An electric bicycle keeps its battery in the seatpost, a tube 55 mm outside and 52 mm inside that leans back 16 degrees. This part closes its top and carries the saddle. The datum is the centre of the tube's top end, with z along the tube and x forward.

- Saddle cradle: rocks on a cylinder of 16 mm radius, 36 mm wide, its axis crosswise at x = -7, z = 92. Two M6 bolts, upright when riding, hold it 19 mm before and behind that axis.
- Two M12 x 1 panel sockets with 16 mm flanges, at z = 13, one facing back and one 50 degrees round from it. Wires reach them from the battery below.
- Tail lamp: two ears 36 mm apart on a 5 mm cross bolt at x = -47, z = 80.
- When lowered, the post must stop on a collar with a 56 mm hole.
- Load: 3 kN downward at the cradle over bumps.
- Keep rain out; 20,000 a year.

Saddle seat, lamp beak and tube plug point in different directions, so I forge them in one piece of 6061-T6, with the dies opening sideways, then turn and mill the fits and anodise it.

Below, a spigot 51.7 mm across and 30 mm long goes into the tube. The 0.15 mm gap takes epoxy, which also seals. A shoulder sits on the tube's end, so the thrust bypasses the glue: 2.9 kN / 252 mm² = 11.5 MPa. A bead 59 mm across just above it lands on the collar.

The inside is bored 42 mm across to z = 46, giving the wires room while 30 mm of solid metal remains under the saddle seat. The sockets screw into milled flats, through 5 mm of wall.

On top, a trough of 16 mm radius takes the cradle, with a blind M6 thread before and behind it. A beak 36 mm wide reaches back for the lamp's bolt.

The model, in FreeCAD:

```python
"""Post head."""

import FreeCAD as App
import Part
from FreeCAD import Vector
from math import degrees, radians, sin, tan

SEAT_TILT = 16
DRAFT = 3
PITCH = {6: 1}
POST_D = 55
POST_BORE = 52
SPIGOT_L = 30
HEAD_ROOM = 42
HEAD_ROOM_TOP = 46
STOP_BEAD = 2
CRADLE_AT = (-7, 92)
LAMP_BOLT = (-47, 80)
SADDLE_BOSS_HALF = 18
ROCKER_R = 16
CRADLE_HALF = 27
HEAD_DROP = 10
YOKE_X = 19
SOCKET_R, SOCKET_Z, SOCKET_ANGLES = 26, 13, (180, 230)
CRADLE = App.Placement(
    Vector(CRADLE_AT[0], 0, CRADLE_AT[1]), App.Rotation(Vector(0, 1, 0), SEAT_TILT)
)  # within the post


def corner(a, b, c, r):
    """Start, middle and end of the arc of radius r in the corner at b."""
    u, v = (a - b).normalize(), (c - b).normalize()
    half = u.getAngle(v) / 2
    return b + u * (r / tan(half)), b + (u + v).normalize() * (r / sin(half) - r), b + v * (r / tan(half))


def outline(points):
    """The edges of a closed side view from corners (x, z) or (x, z, radius)."""
    v = [Vector(p[0], 0, p[1]) for p in points]
    marks = [
        corner(v[k - 1], v[k], v[(k + 1) % len(v)], p[2]) if len(p) > 2 else (v[k],)
        for k, p in enumerate(points)
    ]
    edges = []
    for k, mark in enumerate(marks):
        if len(mark) == 3:
            edges.append(Part.Arc(*mark).toShape())
        edges.append(Part.makeLine(mark[-1], marks[(k + 1) % len(marks)][0]))
    return edges


def drafted(edges, height, angle):
    """A solid from a counterclockwise side view, narrowing towards -y."""
    inset = height * tan(radians(angle))
    sides = []
    for edge in edges:
        first, last = edge.FirstParameter, edge.LastParameter
        start, along = edge.valueAt(first), edge.tangentAt(first)
        slant = Part.makeLine(start, start + Vector(-along.z * inset, -height, along.x * inset))
        if isinstance(edge.Curve, Part.Circle):
            sides.append(slant.revolve(edge.Curve.Center, edge.Curve.Axis, degrees(last - first)))
        else:
            sides.append(slant.extrude(edge.valueAt(last) - start))
    rim = [e for side in sides for e in side.Edges if all(p.Y < -height / 2 for p in e.Vertexes)]
    ends = [Part.Face(Part.Wire(edges)), Part.Face(Part.Wire(rim))]
    return Part.makeSolid(Part.makeShell(ends + sides))


SPIGOT_R = POST_BORE / 2 - 0.15  # room for the epoxy, which also seals

# Its bead lands on the seat collar when the post is let down.
r = POST_D / 2
post = Part.Face(Part.Wire(outline([
    (HEAD_ROOM / 2, -SPIGOT_L), (SPIGOT_R - 0.6, -SPIGOT_L), (SPIGOT_R, 1 - SPIGOT_L), (SPIGOT_R, 0),
    (r + STOP_BEAD, 0), (r + STOP_BEAD, 1.5), (r, 1.5 + STOP_BEAD),
    (r, 64, 16), (3, 71), (0, 71), (0, HEAD_ROOM_TOP), (HEAD_ROOM / 2, HEAD_ROOM_TOP),
]))).revolve(Vector(0, 0, 0), Vector(0, 0, 1), 360)

# The saddle boss tapers both ways from its parting at y = 0, and has rounded edges.
table = [
    (at.x, at.z, 3)
    for at in (CRADLE.multVec(Vector(s * (CRADLE_HALF + 1), 0, -HEAD_DROP)) for s in (1, -1))
]
boss = drafted(
    outline([(17, 52, 4), *table, (-58, 88, 6), (-55, 70, 6), (-26, 65, 10), (-18, 52, 3)]),
    SADDLE_BOSS_HALF, DRAFT,
)
boss = boss.makeFillet(3, min(boss.Faces, key=lambda f: f.CenterOfMass.y).Edges)
boss = boss.fuse(boss.mirror(Vector(0, 0, 0), Vector(0, 1, 0))).removeSplitter()

rocker_seat = Part.makeCylinder(
    ROCKER_R, 2 * SADDLE_BOSS_HALF,
    Vector(CRADLE_AT[0], -SADDLE_BOSS_HALF, CRADLE_AT[1]), Vector(0, 1, 0),
)
lamp_hole = Part.makeCylinder(
    5.5 / 2, 2 * SADDLE_BOSS_HALF,
    Vector(LAMP_BOLT[0], -SADDLE_BOSS_HALF, LAMP_BOLT[1]), Vector(0, 1, 0),
)

# Blind M6 holes for the two bolts that hold the cradle, with room for the tap
yoke_holes = []
for x in (YOKE_X, -YOKE_X):
    top = Vector(x, 0, -HEAD_DROP)
    hole = Part.makeCylinder(6 / 2, 15, top, Vector(0, 0, -1)).fuse(
        Part.makeCylinder((6 - PITCH[6]) / 2, 15 + 3 * PITCH[6], top, Vector(0, 0, -1))
    )
    hole.Placement = CRADLE
    yoke_holes.append(hole)

body = post.fuse(boss).removeSplitter().cut(rocker_seat).cut(lamp_hole)
for hole in yoke_holes:
    body = body.cut(hole)

# Flats with tapped sockets
flat_depth = POST_D / 2 - SOCKET_R
for a in SOCKET_ANGLES:
    flat = Part.makeBox(flat_depth, 34, 18, Vector(SOCKET_R, -34 / 2, SOCKET_Z - 18 / 2))
    bore = Part.makeCylinder(12 / 2, flat_depth + 7, Vector(POST_D / 2, 0, SOCKET_Z), Vector(-1, 0, 0))
    socket = flat.fuse(bore).rotated(Vector(0, 0, 0), Vector(0, 0, 1), a)
    body = body.cut(socket)

result = body.removeSplitter()
Part.show(result)
```
